Part: top skin of a flying wing's centre body, 300 a year. Datum: centre line, y aft, z from the chord plane, where it is bonded to the belly skin.

The section runs from y = −35 to 841 on the centre line, 72 mm high, and from y = 32 to 753 at the wing seams (x = ±335), 56 mm high. In front it closes round a ring that tapers from 29.1 mm radius at y = −92 to 26.8 at y = −110.5.

Through it pass:
- two 9 mm studs at (±110.5, 383), fixed to a wooden frame;
- two fin tongues, x = ±328 to 332, y = 536 to 715;
- 17.4 mm plugs at (±202, 428);
- M3 wing-latch screws at (±324.5, 125) and (±324.5, 383).

The frame carries it on an elastic bead. It heats by 35 K, and the frame hardly grows with it. Landings press its crown against beams below. Tooling must suit a low price.

A large, shallow, open shape at 300 a year suits vacuum forming: one plug, no matched mould. The sheet is ABS, 1 mm thick as formed, then routed and painted.

The nose swells into a neck that fits the ring, with a 22 mm blend where it meets the wing surface, so body and neck come off the plug in one piece. Toward the trailing edge the skin is thinned, which gives the bond to the belly skin a land.

The stud holes are 10 mm, so each stud has 0.5 mm all round; growth over 110.5 mm is 0.3 mm. The fin slots run out into the seam edge and leave 2 mm at each end of the tongue and 1.5 mm beside it. Plug holes are 18 mm and latch holes 6 mm.

No ribs are formed into the shell. The frame's beams take the landing load behind it.

The model, in build123d:

```python
"""Upper shell."""

import math
from bisect import bisect
from build123d import *

SEAM = 335
SEAM_GAP = 1.5
LEADING = [(0, -35), (100, -27), (200, -9), (335, 32), (450, 86), (600, 158), (800, 249), (1000, 337), (1200, 425), (1280, 465),
           (1360, 516), (1440, 580), (1520, 648), (1560, 685), (1582, 715), (1594, 745), (1600, 780)]
TRAILING = [(0, 841), (100, 835), (200, 811), (335, 753), (460, 676), (545, 624), (600, 602), (665, 594), (760, 606), (860, 630),
            (1032, 684), (1270, 770), (1510, 856), (1560, 874), (1582, 881), (1594, 878), (1600, 866)]
CROWN = [(0, 72), (150, 68), (335, 56), (600, 38), (800, 28), (1032, 21.6), (1150, 21), (1270, 19.8), (1350, 18.6), (1430, 16.6),
         (1510, 14), (1560, 10), (1585, 6), (1600, 1.8)]
BELLY = [(0, 33), (150, 31), (335, 24), (600, 15), (1032, 9), (1510, 5.4), (1560, 4.2), (1585, 2.9), (1600, 1.2)]
AIRFOIL = {1: (1.0, 1.0, 0.3), -1: (1.25, 0.55, 1.8)}  # fullness at nose, middle and tail, above (1) and below (-1); the tail is reflexed, which trims the wing
CENTRE_SKIN, PANEL_SKIN = 1.0, 0.8
TAIL_LAND = 0.35  # each skin is thinned by this much at the trailing edge, which gives the bond a land
SKIN_JOINT = 0.15
NECK_END, NECK_CROWN, NECK_R, NECK_TAPER, NECK_TAIL, NECK_BLEND = -110, -20, 34, 1350, 110, 22
STUD_X = 110.5
STUD_Y = 383
LATCH_YS = {"front": 125, "rear": 383}
LATCH_PITCH = 21
BODY_PLUG = (202, 428)
ACCESS_D = 18
FIN_TONGUE = (536, 715)


def along(rows, x):
    """The value at span station x, on a smooth curve through the rows."""
    def slope(i):
        if i == 0:
            return 0
        before = rows[i][0] - rows[i - 1][0]
        rate = (rows[i][1] - rows[i - 1][1]) / before
        if i == len(rows) - 1:
            return 1.2 * rate
        after = rows[i + 1][0] - rows[i][0]
        return (rate * after + (rows[i + 1][1] - rows[i][1]) / after * before) / (before + after)

    k = min(bisect([row[0] for row in rows], abs(x)), len(rows) - 1) - 1
    (x0, a), (x1, b) = rows[k], rows[k + 1]
    step, t = x1 - x0, (abs(x) - x0) / (x1 - x0)
    return (1 + 2 * t) * (1 - t) ** 2 * a + t * t * (3 - 2 * t) * b + step * t * (1 - t) * ((1 - t) * slope(k) - t * slope(k + 1))


def spread(a, b, count):
    return [a + (b - a) * k / count for k in range(count + 1)]


def airfoil(s, side):
    nose, middle, tail = AIRFOIL[side]
    return math.sqrt(s) * (1 - s) * (nose * (1 - s) ** 2 + 2 * middle * s * (1 - s) + tail * s * s)


AIRFOIL_PEAK = {side: max((airfoil(s, side), s) for s in spread(0, 1, 200)) for side in AIRFOIL}


def wall_at(x):
    return CENTRE_SKIN if abs(x) < SEAM else PANEL_SKIN


def chord_ends(x, inset=0):
    """Leading and trailing y at x, inside a skin that is inset thick."""
    lean = math.hypot(1, along(LEADING, abs(x) + 0.5) - along(LEADING, abs(x) - 0.5))
    return along(LEADING, x) + inset * lean, along(TRAILING, x)


def rise(x, s, side, wall, inner):
    """z of the skin at the share s of the chord."""
    peak, peak_at = AIRFOIL_PEAK[side]
    share = airfoil(s, side) / peak
    skin = 0 if inner else wall * (share if s < peak_at else 1)
    return side * ((along(CROWN if side > 0 else BELLY, x) - wall) * share - TAIL_LAND * s ** 8 + skin)


def skin_z(x, y, side, inner=False):
    front, back = chord_ends(x, wall_at(x) * inner)
    return rise(x, min(max((y - front) / (back - front), 0), 1), side, wall_at(x), inner)


def seat(x, y, side, lift=0.0):
    """The place on the outer skin over (x, y), with z pointing out of it."""
    across = Vector(1, 0, skin_z(x + 0.5, y, side) - skin_z(x - 0.5, y, side))
    aft = Vector(0, 1, skin_z(x, y + 0.5, side) - skin_z(x, y - 0.5, side))
    return Plane((x, y, skin_z(x, y, side)), across, across.cross(aft) * side).offset(lift).location


def skin_curve(x, side, wall, inner):
    front, back = chord_ends(x, wall * inner)
    steps = spread(0, 1, 18)
    return Edge.make_spline([Vector(x, front + (back - front) * u * u, rise(x, u * u, side, wall, inner)) for u in steps], parameters=steps)


def closed(edges, *corners):
    return Wire([*edges, *(Edge.make_line(a, b) for a, b in zip(corners, corners[1:]))])


def wing_body(stations, side, wall, inner):
    """The solid under one face of the skin, carried on past the chord plane and, inside, past the trailing edge."""
    sections, past = [], -side * (6 if inner else 3)
    for x in stations:
        curve = skin_curve(x, side, wall, inner)
        front, tail = curve @ 0, [curve @ 1, curve @ 1 + (curve % 1) * 10][:1 + inner]
        sections.append(closed([curve], *tail, (x, tail[-1].Y, past), (x, front.Y, past), front))
    return Solid.make_loft(sections)


def latch_seat(where):
    return seat(SEAM + 1, LATCH_YS[where], 1, 0.15) * Pos(-1, 0, 0)


def latch_screws(where):
    return [latch_seat(where) * Pos(k * LATCH_PITCH / 2, 0, 0) for k in (-1, 1)]


def neck_radius(y):
    return NECK_R - (y - NECK_CROWN) ** 2 / NECK_TAPER


def centre_body(side, inner):
    """The centre body with the neck blended in: its outside, or the room inside a shell."""
    edge, inset, end = (SEAM + 10, CENTRE_SKIN, NECK_END - 5) if inner else (SEAM - SEAM_GAP / 2, 0, NECK_END)
    with BuildPart() as body:
        add(wing_body(spread(-edge, edge, 36 if inner else 34), side, CENTRE_SKIN, inner))
        with BuildSketch(Plane((0, 0, 0), (0, 0, -side), (side, 0, 0))):
            with BuildLine():
                flank = Spline(*[(neck_radius(y) - inset, y) for y in spread(end, NECK_TAIL, 8)])
                Polyline(flank @ 1, (0, NECK_TAIL), (0, end), flank @ 0)
            make_face()
        revolve(axis=Axis.Y)
        fillet(body.edges(Select.NEW).filter_by(lambda edge: side * (edge @ 0.5).Z > NECK_R / 2), NECK_BLEND + inset)
    return body.part


def centre_shell(side):
    with BuildPart() as shell:
        add(centre_body(side, False))
        add(centre_body(side, True), mode=Mode.SUBTRACT)
        split(bisect_by=Plane.XY.offset(side * SKIN_JOINT / 2), keep=Keep.TOP if side > 0 else Keep.BOTTOM)
    return shell.part


def fin_slots():
    with BuildSketch() as slots:
        with Locations(*[(side * (SEAM + 1.5), sum(FIN_TONGUE) / 2) for side in (1, -1)]):
            RectangleRounded(20, FIN_TONGUE[1] - FIN_TONGUE[0] + 4, 2.5)
    return slots.sketch


def upper_shell_openings():
    with BuildSketch() as openings:
        add(fin_slots())
        for side in (1, -1):
            with Locations((side * BODY_PLUG[0], BODY_PLUG[1])):
                Circle(ACCESS_D / 2)
            with Locations((side * STUD_X, STUD_Y)):
                Circle(5)
            for where in LATCH_YS:
                at = latch_screws(where)[0].position
                with Locations((side * at.X, at.Y)):
                    Circle(3)
    return openings.sketch


with BuildPart() as shell:
    add(centre_shell(1))
    extrude(upper_shell_openings(), 80, dir=(0, 0, 1), mode=Mode.SUBTRACT)

result = shell.part
```
